This is the clear case of a dressing-table jewellery organiser. It holds two drawers, one above the other, and three upright sliding panels above them. All enter from the front.

- Drawers: 122.2 wide, 127 long, 29.5 mm high, velvet outside; their fronts may project 4 mm.
- Panels: plates 2 mm thick and 170.2 mm high, reaching 123.7 mm back from the case's front plane, at 0 and ±41.5 mm from its centre. Each has a front strip 38.5 wide, 169.8 high and 2 mm thick.
- Shut, a plate's foot has 0.3 to 0.7 mm of side play. Top play stays under 1 mm.
- Full, a panel weighs 2.1 N and a drawer 3.8 N, centred 60 mm behind the front when shut.
- With the panels and the upper drawer 75 mm out, the case must not tip.
- Room: 145 x 145 x 270 mm. Mass: 550 g at most.
- It stands in daylight and must stay clear. 50,000 a year.

The contents must be seen and the case must not yellow, so it is acrylic. At this volume it is moulded in one piece, with cores drawn through the front.

Walls are 2.3 mm and the back 2.8 mm. Half a degree of draft narrows the bay from 125.4 to 123.2 mm, which still leaves the drawers 0.5 mm a side. It also thickens the shelf from 1.5 to 3.7 mm. Two 8 mm ledges carry the upper drawer and save the plastic of a full floor.

Grooves with full draft would open from 2.3 to 4.4 mm. Low kerbs at 0.1 degrees hold the lower ones to 2.7 mm, and narrow sills at the same angle keep top play to 0.8 mm. Ribs 4.5 mm high keep the plates upright.

The case weighs about 4.2 N, acting 80 mm behind its front edge: about 330 N mm. The open load takes (3 x 2.1 + 3.8) x 15 = 150 N mm.

The model, in CadQuery:

```python
"""Shell."""

import cadquery as cq
from math import radians, tan

WIDTH, DEPTH, HEIGHT, WALL, BACK_WALL = 130, 126.5, 245, 2.3, 2.8
EDGE_R, CORNER_R = 1, 0.6
DRAFT, RUN_DRAFT = 0.5, 0.1  # on deep faces, and on the tracks' narrow, draw-polished running faces
SLOPE, RUN_SLOPE = tan(radians(DRAFT)), tan(radians(RUN_DRAFT))
BAY_W, BAY_D = WIDTH - 2 * WALL, DEPTH - BACK_WALL
LEDGE_Z, SHELF_Z, ROOF_Z = 36, 69.7, HEIGHT - WALL
SHELF_T, LEDGE_W = 1.5, 8  # shelf and ledges thicken toward the back with the draft
TRACK_W, RIB_H, RIB_SETBACK, RIB_END_R = 8.6, 4.5, 2.8, 4
SILL_W, SILL_H, SILL_RAMP = 3, 0.1, 1.2  # rail in each groove: width of its foot at the mouth, height at the back
KERB_W, KERB_H, KERB_ANGLE = 1.2, 1.8, 25  # close guides at the foot of the lower grooves
SIDE_PLAY = 0.3
LEAD_IN = 0.4
PANEL_PITCH = 41.5
PANEL_YS = (-PANEL_PITCH, 0, PANEL_PITCH)
PLATE_T = 2


def slanted_prism(points, run):
    """The polygon through the points, extruded along a vector that need not be square to it."""
    face = cq.Face.makeFromWires(cq.Wire.makePolygon([cq.Vector(*p) for p in points], close=True))
    return cq.Workplane(obj=cq.Solid.extrudeLinear(face, cq.Vector(*run)))


def track(kerbs):
    """Two ribs on z = 0. The sill between them rises against the wall's draft, so the plate's play stays small."""
    root, tip, nose = -BAY_D - WALL / 2, -RIB_SETBACK, -LEAD_IN
    groove = lambda x, slope: (PLATE_T + SIDE_PLAY) / 2 + (x + BAY_D) * slope

    crest = [(x, SILL_H + (x + BAY_D) * (SLOPE - RUN_SLOPE)) for x in (nose - SILL_RAMP, root)]
    flank = slanted_prism(  # flanks of 45 degrees leave no slit beside the narrow crest
        [(0, SILL_W / 2 + y, z) for y, z in ((-RIB_H, -RIB_H), (RIB_H, -RIB_H), (-RIB_H, RIB_H))],
        (-DEPTH, DEPTH * SLOPE / 2, 0),
    )
    sill = (
        cq.Workplane("XZ")
        .polyline([(root, -SILL_H), (nose, -SILL_H), *crest])
        .close()
        .extrude(-TRACK_W)
        .intersect(flank)
    )

    ribs = (
        cq.Workplane("XY", origin=(0, 0, -SHELF_T / 2))
        .polyline(
            [(x, groove(x, SLOPE)) for x in (root, tip)]
            + [(x, TRACK_W / 2 - (x + BAY_D) * SLOPE) for x in (tip, root)]
        )
        .close()
        .extrude(RIB_H + SHELF_T / 2)
    )
    if kerbs:  # their sloping tops and ends lead the plate in
        profile = [(0, -SHELF_T / 2), (KERB_W, -SHELF_T / 2), (KERB_W, KERB_H + KERB_W), (0, KERB_H)]
        length = tip - root
        kerb = slanted_prism(
            [(tip, groove(tip, RUN_SLOPE) + y, z) for y, z in profile],
            (-length, -length * RUN_SLOPE, length * RUN_SLOPE),
        )
        kerb_end = (
            cq.Workplane("XY")
            .box(TRACK_W, TRACK_W, TRACK_W)
            .translate((0, -TRACK_W / 2, 0))
            .rotate((0, 0, 0), (0, 0, 1), KERB_ANGLE)
            .translate((tip, groove(tip, SLOPE), 0))
        )
        ribs = ribs.union(kerb.cut(kerb_end))

    outline = (
        cq.Workplane("XZ")
        .center(tip - DEPTH, -RIB_H / 2)
        .rect(2 * DEPTH, 3 * RIB_H)
        .extrude(TRACK_W, both=True)
        .edges("|Y")
        .fillet(RIB_END_R)
    )
    half = ribs.intersect(outline).union(sill)
    return half.union(half.mirror("XZ"))


def drafted_block(width, low, high, depth, radius):
    """A block from x = 0 backward, narrowing with the draft, rounded on all edges but the front ones."""
    return (
        cq.Workplane("ZY", origin=(0, 0, (low + high) / 2))
        .rect(high - low, width)
        .extrude(depth, taper=DRAFT)
        .edges("not >X")
        .fillet(radius)
    )


lower, upper = track(kerbs=True), track(kerbs=False)
rooms = [(BAY_W, WALL, LEDGE_Z - SHELF_T), (BAY_W, LEDGE_Z, SHELF_Z - SHELF_T), (BAY_W, SHELF_Z, ROOF_Z),
         (BAY_W - 2 * LEDGE_W, LEDGE_Z - LEDGE_W, LEDGE_Z + LEDGE_W)]

shell = drafted_block(WIDTH, 0, HEIGHT, DEPTH, EDGE_R)
for width, low, high in rooms:  # two drawer bays, the panel bay, the opening between the ledges
    shell = shell.cut(drafted_block(width, low, high, BAY_D, CORNER_R))

lips = cq.selectors.BoxSelector((-0.1, -WIDTH, WALL / 2), (0.1, WIDTH, LEDGE_Z + WALL))
shell = shell.edges("|Y").edges(lips).fillet(CORNER_R)  # the drawers' mouths spare the velvet

lower = lower.rotate((0, 0, 0), (0, 1, 0), DRAFT)
upper = upper.rotate((0, 0, 0), (0, 1, 0), DRAFT).rotate((0, 0, 0), (1, 0, 0), 180)
for y in PANEL_YS:
    shell = shell.union(lower.translate((0, y, SHELF_Z)))
    shell = shell.union(upper.translate((0, y, ROOF_Z)))

result = shell
```
